This is the spinning drum of a 500 ml filtration centrifuge; filtrate leaves through its wall. Heights are from the small end of the shaft's cone, up positive.

- Shaft: 40° included cone, 12 mm at 0, widening down to -18. Cross pin 5 × 30 mm, axis at -9.
- Nut: flat collar, 20.7 mm across, pressing at +13.5 with 3.8 kN. Its 11.8 mm sleeve reaches 10 mm lower and takes 10 mm of shaft thread. It must not engage if the drum stands on the pin.
- Lid: seats at +34 on a cone of 15° a side, 140.8 mm at the seat; its O-ring needs a 140 mm bore. Four M4 screws enter 4 mm on a 147 mm circle, at 0, 90, 180 and 270°. A 3.02 × 4.5 mm press-in shank sits at -45°.
- Cloth: 140 mm outside, from -27 to +28, drawn out upwards with its cake.
- Load: 10,000 rpm, 1.9 MPa at the wall.
- Water, ethanol, 121 °C steam.
- 150 a year.

Pressure and spin set the material. A 4 mm wall sees 1.9 × 70 / 4 = 33 MPa from pressure and 44 MPa from its own spin, and hole edges at least triple the sum, to 230 MPa or more. 17-4PH aged to 860 MPa yield carries that.

The drum is turned from a bar slug in one piece, so no seam bears the hoop load. The trough is opened on the mill, and the wall drilled on five axes: nine staggered rows of 80 holes, 2.5 mm wide, countersunk to 4 mm outside.

The bore is straight, so the cake can be drawn out whole. The corners at the floor have 2 mm radii.

The hub is a cone, hollow underneath. Its pin slot is 12 mm deep: a drum standing on the pin sits 11.5 mm high, beyond the nut's 10 mm of thread.

A 154 mm flange leaves 1.5 mm of metal on each side of the screw threads, below the lid's cone. Its face falls 0.2 mm outside the screw circle, so the lid cannot pry there.

The model, in FreeCAD:

```python
"""Rotor basket. z = 0 is its underside; the small end of the shaft's cone, the brief's height 0, is at z = 30."""

import FreeCAD as App
import Part
from FreeCAD import Vector
from math import radians, sin, tan

EDGE = 0.4
FINE_EDGE, LEAD_IN = 0.2, 0.6
DRILL_POINT = tan(radians(20)) / 2  # length of a 140 degree point, in diameters
BORE_D = 140
WALL_T = 4
SHELL_D = BORE_D + 2 * WALL_T
RIM_Z = 64
FLOOR_T = 3
CORNER_R = 2
HOLE_D = 2.5
HOLE_MOUTH_D = 4
HOLE_MOUTH_ANGLE = 90
HOLES_A_ROW = 80
ROWS = 9
ROW_PITCH = 5.5
FIRST_ROW_Z = 8
FLANGE_D, FLANGE_H = 154, 7
FLANGE_FOOT_Z = 55
RIM_FALL = 0.2
REGISTER_D, REGISTER_SLOPE = 140.8, tan(radians(15))
HUB_Z = 43.5
HUB_TOP_D = 21
CONE_SLOPE = tan(radians(30))
HUB_FOOT_D = HUB_TOP_D + 2 * (HUB_Z - FLOOR_T) * CONE_SLOPE
HOLLOW_D = 58
HOLLOW_H = 12
HOLLOW_TOP_D = HOLLOW_D - 2 * HOLLOW_H * CONE_SLOPE
HUB_BORE_D = 12
TAPER, TAPER_L = 2 * tan(radians(20)), 18
TAPER_D = HUB_BORE_D + TAPER * TAPER_L
SLOT_L, SLOT_W, SLOT_H, SLOT_RAMP = 34, 5.5, 12, 1.5
SCREWS = 4
SCREW_CIRCLE_D = 147
SCREW_D = 4
SCREW_CORE_D, SCREW_TAP_H, SCREW_DRILL_H = 3.3, 6.1, 7.2
PIN_ANGLE = -45
PIN_SEAT_D, PIN_SEAT_H = 3, 5
PIN_CORE_D, PIN_DRILL_H = 2.8, 5.6
BALANCE_H = 3.2  # a hole opposite the pin offsets the hollows round it
X, Y, Z = Vector(1, 0, 0), Vector(0, 1, 0), Vector(0, 0, 1)
ROW_PLACES = [App.Placement(Z * (FIRST_ROW_Z + row * ROW_PITCH), App.Rotation(Z, row % 2 * 180 / HOLES_A_ROW))
              for row in range(ROWS)]
HOLE_PLACES = [App.Placement(Vector(), App.Rotation(Z, i * 360 / HOLES_A_ROW))
               * App.Placement(X * (SHELL_D / 2), App.Rotation(Y, 90))
               for i in range(HOLES_A_ROW)]  # z points outward
SCREW_SPOTS = [App.Rotation(Z, i * 360 / SCREWS).multVec(X * (SCREW_CIRCLE_D / 2)) for i in range(SCREWS)]
PIN_SPOT = App.Rotation(Z, PIN_ANGLE).multVec(X * (SCREW_CIRCLE_D / 2))


def register_z(d):
    """Where the centring cone has this diameter, from the rim face."""
    return (d - REGISTER_D) / 2 / REGISTER_SLOPE


def turned(points, fillets={}, chamfers={}):
    """The (radius, height) polygon turned round z, with fillets and chamfers at the given points."""
    spots = [Vector(r, 0, z) for r, z in points]
    edges, first, last = [], None, None
    for i, point in enumerate(points):
        corner = spots[i]
        start = end = corner
        back = (spots[i - 1] - corner).normalize()
        ahead = (spots[(i + 1) % len(spots)] - corner).normalize()
        if point in fillets:
            radius, half = fillets[point], back.getAngle(ahead) / 2
            start = corner + back * (radius / tan(half))
            end = corner + ahead * (radius / tan(half))
            middle = corner + (back + ahead).normalize() * (radius / sin(half) - radius)
        elif point in chamfers:
            start = corner + back * chamfers[point]
            end = corner + ahead * chamfers[point]
        if last is None:
            first = start
        else:
            edges.append(Part.LineSegment(last, start).toShape())
        if point in fillets:
            edges.append(Part.Arc(start, middle, end).toShape())
        elif point in chamfers:
            edges.append(Part.LineSegment(start, end).toShape())
        last = end
    edges.append(Part.LineSegment(last, first).toShape())
    return Part.Face(Part.Wire(edges)).revolve(Vector(), Z, 360)


def drilled_hole(d, depth, mouth_d, seat_d=None, seat_h=None):
    """The room that a 140 degree drill leaves under z = 0, with a wider seat if given and a 90 degree mouth."""
    points = [(0, EDGE), (0, -depth - d * DRILL_POINT), (d / 2, -depth)]
    if seat_d:
        points += [(d / 2, -seat_h), (seat_d / 2, -seat_h)]
    bore_r = points[-1][0]
    points += [(bore_r, bore_r - mouth_d / 2), (mouth_d / 2 + EDGE, EDGE)]
    return turned(points)


def shell_ring(z, height):
    """A plain length of the shell."""
    return Part.makeCylinder(SHELL_D / 2, height, Z * z).cut(Part.makeCylinder(BORE_D / 2, height, Z * z))


def perforated_band():
    """The shell over the height of one row of countersunk holes."""
    slope, through = tan(radians(HOLE_MOUTH_ANGLE / 2)), WALL_T + EDGE
    hole = turned([(0, -through), (HOLE_D / 2, -through), (HOLE_D / 2, (HOLE_D - HOLE_MOUTH_D) / 2 / slope),
                   (HOLE_MOUTH_D / 2 + EDGE * slope, EDGE), (0, EDGE)])
    band = shell_ring(-ROW_PITCH / 2, ROW_PITCH)
    return band.cut([hole.transformed(place.toMatrix()) for place in HOLE_PLACES])


def slot():
    """The slot across the hub, with 45 degree ramps round its mouth."""
    end_x, r = (SLOT_L - SLOT_W) / 2, SLOT_W / 2
    a, b = Vector(-end_x, -r, HOLLOW_H), Vector(end_x, -r, HOLLOW_H)
    c, d = Vector(end_x, r, HOLLOW_H), Vector(-end_x, r, HOLLOW_H)
    outline = Part.Wire([
        Part.LineSegment(a, b).toShape(),
        Part.Arc(b, Vector(end_x + r, 0, HOLLOW_H), c).toShape(),
        Part.LineSegment(c, d).toShape(),
        Part.Arc(d, Vector(-end_x - r, 0, HOLLOW_H), a).toShape(),
    ])
    straight = Part.Face(outline).extrude(Z * SLOT_H)

    mouth_r, top_z = r + SLOT_RAMP, HOLLOW_H + r
    ramp = Part.Face(Part.makePolygon([
        Vector(-end_x, -mouth_r, HOLLOW_H), Vector(-end_x, mouth_r, HOLLOW_H),
        Vector(-end_x, SLOT_RAMP, top_z), Vector(-end_x, -SLOT_RAMP, top_z),
        Vector(-end_x, -mouth_r, HOLLOW_H),
    ])).extrude(X * (2 * end_x))
    centre = Vector(end_x, 0, HOLLOW_H)
    ramp_end = Part.makeCone(mouth_r, SLOT_RAMP, r, centre, Z, 180).rotated(centre, Z, -90)
    ramp = ramp.multiFuse([ramp_end, ramp_end.rotated(Vector(), Z, 180)]).removeSplitter()
    return straight, ramp


band = perforated_band()
screw_hole = drilled_hole(SCREW_CORE_D, SCREW_DRILL_H, SCREW_D + 2 * FINE_EDGE, SCREW_D, SCREW_TAP_H)
pin_hole = drilled_hole(PIN_CORE_D, PIN_DRILL_H, PIN_SEAT_D + 2 * EDGE, PIN_SEAT_D, PIN_SEAT_H)
balance_hole = drilled_hole(PIN_CORE_D, BALANCE_H, PIN_SEAT_D + 2 * EDGE)
foot, rim, mouth = (SHELL_D / 2, 0), (FLANGE_D / 2, RIM_Z - RIM_FALL), (REGISTER_D / 2, RIM_Z)
wall_root, hub_root = (BORE_D / 2, FLOOR_T), (HUB_FOOT_D / 2, FLOOR_T)
hub_mouth, taper_mouth = (HUB_BORE_D / 2, HUB_Z), (TAPER_D / 2, HOLLOW_H)
hollow_root = (HOLLOW_TOP_D / 2, HOLLOW_H)

basket = turned(
    [(HOLLOW_D / 2, 0), foot, (SHELL_D / 2, FLANGE_FOOT_Z), (FLANGE_D / 2, RIM_Z - FLANGE_H),
     rim, (SCREW_CIRCLE_D / 2, RIM_Z), mouth, (BORE_D / 2, RIM_Z + register_z(BORE_D)),
     wall_root, hub_root, (HUB_TOP_D / 2, HUB_Z), hub_mouth,
     (HUB_BORE_D / 2, HOLLOW_H + TAPER_L), taper_mouth, hollow_root],
    fillets={wall_root: CORNER_R, hub_root: CORNER_R, hollow_root: CORNER_R, mouth: EDGE},
    chamfers={taper_mouth: LEAD_IN, hub_mouth: LEAD_IN, foot: EDGE, rim: EDGE},
)
for room in slot():
    basket = basket.cut(room)

rim_holes = [screw_hole.translated(spot + Z * RIM_Z) for spot in SCREW_SPOTS]
rim_holes.append(pin_hole.translated(PIN_SPOT + Z * RIM_Z))
rim_holes.append(balance_hole.translated(Z * RIM_Z - PIN_SPOT))
basket = basket.cut(rim_holes)

basket = basket.cut(shell_ring(FIRST_ROW_Z - ROW_PITCH / 2, ROWS * ROW_PITCH))
basket = basket.multiFuse([band.transformed(place.toMatrix()) for place in ROW_PLACES])

result = basket
Part.show(result)
```
